- Holds a sweeping robot's dirt: 15 kg, at least 25 litres gross. Slides in from the rear.
- Datum: floor under the axle; x rearward.
- Runways: top z 64, inner edges y ±216; side plates at y ±244, back to x 240 up to z 63, and above that only to x 76.
- Mouth frame: x −95, opening y ±186, z 41 to 112; foam between, 7 thick when squeezed.
- Drive wheels: radius 80 round x 0, outside y ±280.
- Air filter ahead of x −6, centred at z 176, 92 high. A removable door there, held by two M5 screws at y ±200, z 165, carries a flap 398 wide, hinged at z 106.
- Half-round cover: inner radius 368.5 about x 36; six M5 screws at z 95.
- Wheel brackets: four M5 screws each under z 64, near x 123.
- Tail castor: keep x over 300 clear within y ±50.
- Ramps of 1 in 15, foot under the axle.
- 100 a year.

The tub is wider behind its mouth than at it, and hollow. Rotomoulding makes that in one piece, with a tool that suits 100 a year. HDPE takes knocks and wet dirt. Walls are 4 mm, and edges are rounded to 8 mm so the powder fills them.

The space is used where it is free. A keel hangs between the runways down to z 22. Shoulders rest on them at z 64. Behind x 88, clear of the wheels, wings spread to the cover. A hood rises behind the filter. Together they hold about 30 litres.

At the tail the ground comes up 27 mm on a ramp, so the floor steps up there to z 38. Beads 3 mm high stiffen the flats.

One routed opening, 372 × 185 mm, serves mouth, filter and emptying. It is wider where the flap passes. Mouldings stray by about 1%, so 5 mm is left to the cover for shims. Sixteen 7 mm holes take rivet nuts.

The part in build123d (millimetres):

```python
"""Bin tub."""

import functools
import math
from build123d import *

SIDES = (-1, 1)  # left, right
SKIN_T = 1.5
DRUM_R, DECK_Z = 370, 365
INNER_R = DRUM_R - SKIN_T
REAR_X = 36
REAR_SCREWS = [(a, 95) for a in (11, 58, 78, 102, 122, 169)]
LEDGE_Y = 216
LEDGE_Z = 64
MOUTH_X = -95
MOUTH_Y = 186
SILL_Z = 41
MOUTH_R = 10
BIN_WHEEL_X = 123
BIN_WHEEL_Y = 342
LEG_SCREWS = [(s * 16, y) for s in SIDES for y in (16, 63)]
TAIL_X = 352
TAIL_NICHE = (55, 55)
GASKET_GAP = 7
TUB_X, TUB_Y, TUB_Z, TUB_R, TUB_WALL, TUB_EDGE = -6, 240, (22, 172), INNER_R - 5, 4, 8
KEEL_Y, KEEL_X, KEEL_RISE = LEDGE_Y - TUB_EDGE, (235, 280), 16  # the floor hangs between the ledges, and steps up toward the tail for ramps
WING_X, WING_Z = 88, LEDGE_Z
SNOUT_X, SNOUT_Z = MOUTH_X + GASKET_GAP, 109
HOOD_X, HOOD_Y, HOOD_Z = 120, 222, 242
BEAD_R, BEAD_H = 30, 3  # beads stiffen the flats
BEADS = [(s * y, z, x) for s in SIDES for y, z, x in ((65, TUB_Z[0], (-60, 220)), (170, TUB_Z[0], (-60, 220)), (65, TUB_Z[1], (60, 285)), (190, TUB_Z[1], (60, 300)))]
HATCH_Z, FLAP_WAY = 226, (204, 97, 125)  # mouth and hatch are one opening, for emptying and cleaning; it is wider where the flap passes
DOOR_SCREWS = [(s * 200, 165) for s in SIDES]
RIVET_NUT_HOLE = 7
UP = (0, 0, 1)
AHEAD = (-1, 0, 0)
BACK = (1, 0, 0)
ON = (Align.CENTER, Align.CENTER, Align.MIN)


def place(at, way=UP, x=None):
    return Plane(origin=at, z_dir=way, x_dir=x).location


def polar(r, angle):
    return r * math.cos(math.radians(angle)), r * math.sin(math.radians(angle))


def on_rear(angle, z, r=DRUM_R):
    x, y = polar(1, angle - 90)
    return place((REAR_X + r * x, r * y, z), (x, y, 0), UP)


DOOR_SPOTS = [place((TUB_X, y, z), AHEAD) for y, z in DOOR_SCREWS]
LEG_NUTS = [(BIN_WHEEL_X + x, s * (BIN_WHEEL_Y - y)) for s in SIDES for x, y in LEG_SCREWS]


def shape(points):
    """A polygon that faces up, whichever way round its corners are given."""
    area = sum(a[0] * b[1] - b[0] * a[1] for a, b in zip(points, [*points[1:], points[0]]))
    with BuildSketch() as flat:
        Polygon(*(points if area > 0 else points[::-1]), align=None)
    return flat.sketch


def span(x0, x1, y0, y1):
    return shape([(x0, y0), (x1, y0), (x1, y1), (x0, y1)])


@functools.cache
def tub_body():
    tail = REAR_X + TUB_R + 1
    with BuildPart() as body:
        with BuildSketch(Plane.XZ):  # the keel
            add(shape([(SNOUT_X, TUB_Z[0]), (KEEL_X[0], TUB_Z[0]), (KEEL_X[1], TUB_Z[0] + KEEL_RISE), (tail, TUB_Z[0] + KEEL_RISE), (tail, WING_Z), (SNOUT_X, WING_Z)]))
        extrude(amount=KEEL_Y, both=True)
        with BuildSketch(Plane.XZ):  # the well with its snout, whose shoulders ride on the ledges
            add(shape([(SNOUT_X, WING_Z), (tail, WING_Z), (tail, TUB_Z[1]), (TUB_X, TUB_Z[1]), (TUB_X, SNOUT_Z), (SNOUT_X, SNOUT_Z)]))
        extrude(amount=TUB_Y, both=True)
        with BuildSketch(Plane.XY.offset(WING_Z)):  # the wings behind the drive wheels
            add(span(WING_X, tail, -TUB_R, TUB_R))
        extrude(amount=TUB_Z[1] - WING_Z)
        with BuildSketch(Plane.XY.offset(TUB_Z[1])):  # the hood behind the filter
            add(span(TUB_X, HOOD_X, -HOOD_Y, HOOD_Y))
        extrude(amount=HOOD_Z - TUB_Z[1])
        with Locations((REAR_X, 0)):
            Cylinder(TUB_R, DECK_Z, align=ON, rotation=(0, 0, 180), mode=Mode.INTERSECT)
        with BuildSketch():  # the tail castor's niche
            add(span(TAIL_X - TAIL_NICHE[0], tail, -TAIL_NICHE[1], TAIL_NICHE[1]))
        extrude(amount=DECK_Z, mode=Mode.SUBTRACT)
        fillet(body.edges(), TUB_EDGE)
    return body.part


def beaded_tub(inset=0):
    """The tub as a solid, so far inside its outer face."""
    with BuildPart() as body:
        add(offset(tub_body(), -inset, mode=Mode.PRIVATE) if inset else tub_body())
        for y, z, (x0, x1) in BEADS:
            middle = z + math.copysign(BEAD_R - BEAD_H, WING_Z - z)
            with BuildSketch(Plane.XY.offset(middle)):
                with Locations(((x0 + x1) / 2, y)):
                    SlotOverall(x1 - x0 - 2 * inset, 2 * (BEAD_R - inset))
                add(span(x0, x1, y, y + BEAD_R), mode=Mode.INTERSECT)
            revolve(axis=Axis((0, y, middle), BACK))
    return body.part


half, low, high = FLAP_WAY
with BuildPart() as tub:
    add(beaded_tub())
    add(beaded_tub(TUB_WALL), mode=Mode.SUBTRACT)
    with BuildSketch(Plane.YZ.offset(SNOUT_X)):
        with Locations((0, (SILL_Z + HATCH_Z) / 2)):
            RectangleRounded(2 * MOUTH_Y, HATCH_Z - SILL_Z, MOUTH_R)
        with Locations((0, (low + high) / 2)):
            RectangleRounded(2 * half, high - low, MOUTH_R)
    extrude(amount=TUB_X + 2 * TUB_WALL - SNOUT_X, mode=Mode.SUBTRACT)
    with Locations(*[on_rear(a, z, TUB_R) for a, z in REAR_SCREWS], *[Location((x, y, WING_Z)) for x, y in LEG_NUTS], *DOOR_SPOTS):
        Hole(RIVET_NUT_HOLE / 2, 2 * TUB_WALL)

result = tub.part
```
